- The runner on which one side of a drone stands. Datum: middle of the leg's foot; y aft.
- Leg's foot: clamping socket, bore 20.1 mm, 34 mm long, closed by a 4 mm cross pin at its middle. The runner must come out for replacement.
- Rubber end caps: bore 19.4 mm, to be stretched on. Tips at y -246 and 222; each bore ends 15 mm short of its tip. The caps touch the ground from 30 mm behind their tips.
- Load: aircraft of 13.9 kg standing on two diagonal ends on rough ground, 68 N on one cap.
- Wet grass, stones, -20 to 40 °C.
- As light as the load allows.
- 240 needed a year.

Socket and caps call for a round runner of 20 mm, which stretches the rubber by 3% so that it grips. Running from the floor of one cap's bore to that of the other makes it 438 mm long. The foot sits 231 mm from the front end, so the single 4.2 mm cross hole is drilled there, inside the socket.

A tube with a 1 mm wall has a section modulus of 270 mm³. With 68 N on the front cap, 199 mm from the socket's mouth, it sees 13.5 N m / 270 mm³ = 50 MPa. I allow 50 MPa for phenolic laminate, so a phenolic tube would just carry the standing load, with nothing in reserve. But the aircraft also lands on it: weight that comes on one end suddenly, even without a drop, doubles the stress to 100 MPa, twice what I allow. So phenolic tube will not do, and the runner is carbon-fibre tube of 20 x 18 mm, with most fibres lengthwise. For that I allow 300 MPa, three times the stress of such a landing, and it weighs about 5 g more than phenolic. A hard landing on one end can still break it; it is then unpinned and replaced.

Stock tube only needs sawing and drilling in a jig. Carbon laminate is little more than half as dense as aluminium and does not corrode. When wet, though, it corrodes aluminium that it touches, and the foot is aluminium: its anodised bore must be greased before the runner goes in, so that the runner still comes out.

CAD program (CadQuery, mm):

```python
"""Skid tube, of carbon fibre that runs mostly lengthwise. It lies along z, which is the brief's y: aft from the middle of the foot."""

import cadquery as cq

BARREL_CLEAR = 4.2
TUBE_WALL = 1
LEG_D = 20
SKID_FRONT, SKID_REAR = -246, 222
FOOT_STOP = 15

start = SKID_FRONT + FOOT_STOP
end = SKID_REAR - FOOT_STOP

tube = (
    cq.Workplane("XY", origin=(0, 0, start))
    .circle(LEG_D / 2)
    .circle(LEG_D / 2 - TUBE_WALL)
    .extrude(end - start)
)
cross_hole = cq.Workplane("XZ").circle(BARREL_CLEAR / 2).extrude(LEG_D, both=True)

result = tube.cut(cross_hole)
```
